- Closes a robot's steel chassis tub and carries arm, mast, body and electronics. Datum: its centre; x to the tail, mm.
- Tub: 710 × 392, M6 nuts at x ±107/±321, y ±180. The body's floor lies flat over most of these.
- Arm posts, M8 end threads: x −285/−155, y ±140. Mast posts, M8: x 302, y ±48. Deck pillars, M6: x −105/170, y ±122.
- Body, M4: x 0/±225, y ±178. Scanner brackets, M4: (229/251, 125), (−229/−251, −125).
- Electronics, M4: (−278/−186, ±102), (−77/87, 52/132), (93/151, −62/−122), (127, 36/140), (225, −136/−12/6/84). M3: (−65/75, −143/−57), (±70, −38/28).
- Units are fitted from above, with the tub closed.
- Cables rise at x −128 and 135, y 0, through 50 mm grommets.
- Arm moment: 150 N·m peak.
- Weight matters; 30 a year.

Body and electronics have to be screwed down with no hand underneath, so the plate itself must hold the threads. At 8 mm an M4 gets two diameters of thread. In aluminium the plate weighs 6 kg; in steel it would be over 17.

It is laser-cut to the tub's outline with 4 mm corners, then drilled and tapped. Posts and pillars are screwed on from below, before the plate goes on the tub, so they get plain clearance holes. The eight tub screws are countersunk, because the body's floor lies over most of them.

The arm's moment pulls each post with 150 / (2 × 0.13) = 577 N. The posts stand 40 mm inside the line of tub screws, so the plate bends with 23 N·m at each. Over a strip 130 mm wide that is about 17 MPa.

CAD program (OpenSCAD, mm):

```openscad
// Top plate. The origin is the middle of its upper face; x points to the tail, y to the robot's right and z up.

$fn = 96;

CLEAR = [[6, 6.6], [8, 9]];  // screw size, clearance hole
SUNK_HEAD = 2.24;   // ISO 10642 head in diameters
SUNK_BELOW = 0.25;  // how far it lies under the face
TUB_END = 355;
TUB_SIDE = 196;
TUB_CORNER = 4;
TOP_PLATE = 8;
TOP_SCREWS = [for (x = [-321, -107, 107, 321], y = [-180, 180]) [x, y]];
SKIRT_SCREWS = [for (x = [-225, 0, 225], y = [-178, 178]) [x, y]];
CABLE_HOLES = [-128, 135];
CABLE_HOLE = 50;
ARM_X = -220;
ARM_PLATE_POSTS = [65, 140];
MAST_PLATE_POST_X = 302;
MAST_PLATE_POST_Y = 48;
PILLAR_X = [-105, 170];
PILLAR_Y = 122;
SCANNER_FOOT = [240, 125];
// places, size, direction in which the feet stick out
UNITS = [
    [[[-232, 0]], [112, 190], "y"],               // Arm controller
    [[[5, 92]], [150, 100], "x"],                 // Computer
    [[[122, -62], [122, -122]], [44, 46], "x"],   // Contactor
    [[[127, 88]], [60, 90], "y"],                 // Safety relay
    [[[225, -74]], [70, 110], "y"],               // Converter
    [[[225, 45]], [70, 64], "y"],                 // Router
];
POWER_BOARD_AT = [5, -100];
POWER_BOARD_HOLES = [70, 43];
CHASSIS_BOARD_AT = [0, -5];
CHASSIS_BOARD_HOLES = [70, 33];
over = 0.4;

function four(x, y) = [[x, y], [-x, y], [-x, -y], [x, -y]];

// The screws in the feet of a bought unit: four in wide feet, two in narrow ones.
function unit_screws(size, feet) =
    let (
        along = feet == "x" ? size[0] : size[1],
        across = feet == "x" ? size[1] : size[0],
        spots = across > 80
            ? four(along / 2 + 7, across / 2 - 10)
            : [[along / 2 + 7, 0], [-along / 2 - 7, 0]]
    )
    [for (spot = spots) feet == "x" ? spot : [spot[1], spot[0]]];

function board_feet(at, holes) = [for (p = four(holes[0], holes[1])) at + p];

ARM_POSTS = [for (p = four(ARM_PLATE_POSTS[0], ARM_PLATE_POSTS[1])) [ARM_X, 0] + p];
MAST_POSTS = [for (side = [1, -1]) [MAST_PLATE_POST_X, side * MAST_PLATE_POST_Y]];
PILLARS = [for (x = PILLAR_X, side = [1, -1]) [x, side * PILLAR_Y]];
SCANNER_FEET = [for (end = [1, -1], side = [1, -1])
    [end * SCANNER_FOOT[0] + side * 11, end * SCANNER_FOOT[1]]];
UNIT_SCREWS = [for (unit = UNITS, at = unit[0], p = unit_screws(unit[1], unit[2])) at + p];
BOARD_FEET = concat(
    board_feet(POWER_BOARD_AT, POWER_BOARD_HOLES),
    board_feet(CHASSIS_BOARD_AT, CHASSIS_BOARD_HOLES)
);

module holes(spots, d) {
    for (p = spots) translate(p) circle(d = d);
}

module sunk_hole(m) {
    r = lookup(m, CLEAR) / 2;
    sink = (SUNK_HEAD * m + 2 * SUNK_BELOW) / 2;
    rotate_extrude()
        polygon([
            [0, -TOP_PLATE - over],
            [r, -TOP_PLATE - over],
            [r, r - sink],
            [sink + over, over],
            [0, over],
        ]);
}

module plate_outline() {
    offset(r = TUB_CORNER)
        square([2 * (TUB_END - TUB_CORNER), 2 * (TUB_SIDE - TUB_CORNER)], center = true);
}

difference() {
    translate([0, 0, -TOP_PLATE])
        linear_extrude(height = TOP_PLATE)
            difference() {
                plate_outline();
                holes([for (x = CABLE_HOLES) [x, 0]], CABLE_HOLE);
                holes(PILLARS, lookup(6, CLEAR));
                holes(concat(SKIRT_SCREWS, SCANNER_FEET, UNIT_SCREWS), 4);  // M4 threads
                holes(BOARD_FEET, 3);  // M3 threads
                holes(concat(ARM_POSTS, MAST_POSTS), lookup(8, CLEAR));
            }
    for (p = TOP_SCREWS) translate(p) sunk_hole(6);
}
```
